This is the turning outer case of a wheel's hub motor. z runs outward from the motor's inboard face.

- Cover: flange 100 mm across, face at z 3; spigot 78.94 mm, to z 8, with an O-ring; six M3 screws on a 92 mm circle.
- Motor bell: 74 mm across, z 15 to 34.
- Ring gear: 77 mm, z 38.3 to 49, pressed in from inboard and kept by a snap ring 1.5 mm thick. Lug pairs 8.5 mm apart, at radius 35.8 to 37.4, reach z 53.5 in line with the wheel screws.
- Planets and carrier: beyond the ring gear they stay inside radius 27 and reach z 52.1.
- Bearing: 19 × 6 mm, z 53 to 59.
- Wheel: seat at z 62, centred on 20 mm, six M4 screws on a 67 mm circle. A front wheel reaches back over the body: its inner ring is 86.4 mm inside, at z 15 to 18, and its screw bosses come in to radius 42.8 from z 52 to 62.

Torque peaks at 5 N m; the wheel carries up to 150 N. IPX6, with grease inside. 200,000 a year.

At this volume a die casting in A380 gives bosses, ribs and flange in one shot, and the metal leads the motor's heat outward. The spigot bore, ring seat and bearing seat are then bored in one chucking, so they share one axis.

The body is 85 mm across with walls of about 3.5 mm, or 2.8 mm behind the snap ring's groove. The ring gear is pressed in by 0.08 mm. If the aluminium took all of it, that would be 0.08 / 77 × 71,000 = 74 MPa.

Six bosses under the wheel screws stand between the gear's lugs, so torque does not rely on the press fit: 5 / 0.0366 / 6 = 23 N each. Six ribs stiffen the 3 mm end wall.

The M4 threads are 9 mm deep. Their holes stop 1.2 mm short of the boss's inner end, so water cannot follow a screw to the gears. The cover's screws lie outside the O-ring.

The model, in CadQuery:

```python
"""Motor shell."""

import math
import cadquery as cq


def polar(r, angle):
    return r * math.cos(math.radians(angle)), r * math.sin(math.radians(angle))


MOTOR_FACE = 62
MOTOR_R = 42.5
FLANGE_R = 50
SEAT_PRESS = 0.01
RING_PRESS = 0.08
LEAD_IN = 0.5
COVER_SCREWS = [polar(46, 30 + 60 * k) for k in range(6)]
SPIGOT_D = 79
RING_D = 77
RING_Z = (38.3, 49)
RING_GROOVE = (78.6, 1.6)  # diameter and width, for the snap ring behind the ring gear
WHEEL_BOLTS, WHEEL_PILOT = [polar(33.5, 60 * k) for k in range(6)], 20
BEARING_D = 19


def turned(profile):
    """A section (radius, z) revolved about z."""
    return cq.Workplane("XZ").polyline(profile).close().revolve(360, (0, 0, 0), (0, 1, 0))


def mouth(r, z):
    """The chamfered mouth of a seat that runs up from z, from the bore outward."""
    return [(r, z + LEAD_IN), (r + LEAD_IN, z)]


def shell_profile():
    """The motor's shell."""
    spigot, ring, bearing = SPIGOT_D / 2, (RING_D - RING_PRESS) / 2, (BEARING_D - SEAT_PRESS) / 2
    (groove, wide), z = RING_GROOVE, RING_Z[0]
    return [
        *mouth(spigot, 3), (FLANGE_R, 3), (FLANGE_R - 0.2, 8), (MOTOR_R + 1, 8), (MOTOR_R, 9),
        (MOTOR_R - 0.7, MOTOR_FACE - 1), (MOTOR_R - 1.7, MOTOR_FACE),
        (WHEEL_PILOT / 2, MOTOR_FACE), (WHEEL_PILOT / 2 - 0.1, MOTOR_FACE + 2), (0, MOTOR_FACE + 2),
        (0, 59.5), (8, 59.5), (8.2, 59), (bearing, 59), *mouth(bearing, 53), (12.2, 53), (12.6, 59),
        (36.4, 59), (37.4, 58), (37.7, RING_Z[1]), (ring, RING_Z[1]), (ring, z),
        (groove / 2, z), (groove / 2, z - wide), (38.6, z - wide), (39, 9), (spigot, 9),
    ]  # fmt: skip


def boss_outline(z, inset=0):
    """A wheel bolt's boss, rounded toward the axis."""
    x0, x1, y, r = 29.3 + inset, 39.5 - inset, 4.2 - inset, 4 - inset
    return (
        cq.Workplane("XY", origin=(0, 0, z))
        .moveTo(x1, -y)
        .lineTo(x1, y)
        .lineTo(x0 + r, y)
        .tangentArcPoint((x0, y - r), relative=False)
        .lineTo(x0, r - y)
        .tangentArcPoint((x0 + r, -y), relative=False)
        .close()
        .val()
    )


def rib_outline(z, inset=0):
    return (
        cq.Workplane("XY", origin=(0, 0, z))
        .center(25, 0)
        .rect(27 - 2 * inset, 2.6 - 2 * inset)
        .val()
    )


def taper(outline, z0, z1, draft=2):
    """An outline at z0, drafted so that it narrows toward z1."""
    inset = abs(z1 - z0) * math.tan(math.radians(draft))
    return cq.Workplane(obj=cq.Solid.makeLoft([outline(z0), outline(z1, inset)], True))


PITCH = {3: 0.5, 4: 0.7}
SHELL_RUN_OUT = 2  # short, so that the wheel bolts' holes stay blind and the gears dry


def tapped(d, deep):
    """A thread at its major diameter, down from the origin, and the core hole that goes on for a few pitches."""
    core = (d - PITCH[d]) / 2
    end = deep + SHELL_RUN_OUT * PITCH[d]
    return turned([(0, 0.5), (d / 2, 0.5), (d / 2, -deep), (core, -deep), (core, -end), (0, -end - 0.6 * core)])


def make_motor_shell():
    shell = turned(shell_profile())

    boss = taper(boss_outline, 60, RING_Z[1] + 0.4)
    rib = taper(rib_outline, 60, 54)
    for k in range(6):
        shell = shell.union(boss.rotate((0, 0, 0), (0, 0, 1), 60 * k))
        shell = shell.union(rib.rotate((0, 0, 0), (0, 0, 1), 30 + 60 * k))

    wheel_tap = tapped(4, 9)
    for x, y in WHEEL_BOLTS:
        shell = shell.cut(wheel_tap.translate((x, y, MOTOR_FACE)))

    cover_taps = cq.Workplane("XY", origin=(0, 0, 2.5)).pushPoints(COVER_SCREWS).circle(3 / 2).extrude(6.5)
    return shell.cut(cover_taps)


result = make_motor_shell()
```
